This upright carries the handlebar of a crane-hung lifter that one operator steers by hand. A horizontal arm of 35 mm square tube is welded to its rear side at the bottom, and a 22 mm round bar crosses it from left to right, 280 mm above the arm's centre line, with 228 mm of bar on each side. Take 400 N on the bar in any direction; the handle works outdoors, and 150 are built a year.

A push of 400 N at 280 mm bends the post with 112 N·m. Square tube of 35 × 35 × 2 mm has a section modulus of about 2,600 mm³, which gives 43 MPa. At the bar's end, 228 mm out from the post's centre line, a slanting push has a lever of up to 361 mm and a moment of 144 N·m. Even taken across the tube's corners, where the modulus is only about 1,950 mm³, that is 74 MPa, against a yield strength of 235 MPa. Plain S235 is enough, and it welds easily.

Its size matches the arm, so the two meet face to face with a weld all round. The lower end is sawn flush with the arm's underside.

The bar passes right through both walls in a 22.25 mm hole. It is then welded on both sides and carried by the walls even before the weld. A bar butted on in two halves would hang from its welds alone.

The tube is 320.5 mm long and ends 23 mm above the bar's centre. That leaves 12 mm of whole wall over the hole, and a square end to close.

The model, in build123d:

```python
"""Handle post, standing upright: z = 0 is its lower end, 17.5 mm below the arm's centre line.

HANDLE_Z (the arm's centre line), BAR_Z and POST_TOP are heights above the underside of the lifter's pads.
"""

from build123d import *

HANDLE = 35
HANDLE_WALL = 2
HANDLE_Z = 181
POST_TOP = 484
POST_BOTTOM = HANDLE_Z - HANDLE / 2
BAR_Z = 461
BAR_HOLE = 22.25
CUT = Mode.SUBTRACT


def hollow_section(plane, width, height, wall):
    """A cold-formed hollow section to EN 10219."""
    with BuildSketch(plane) as section:
        RectangleRounded(width, height, 2 * wall)
        RectangleRounded(width - 2 * wall, height - 2 * wall, wall, mode=CUT)
    return section.sketch


with BuildPart() as post:
    extrude(hollow_section(Plane.XY, HANDLE, HANDLE, HANDLE_WALL), POST_TOP - POST_BOTTOM)
    with Locations(Plane.YZ), Locations((0, BAR_Z - POST_BOTTOM)):
        Hole(BAR_HOLE / 2)

result = post.part
```
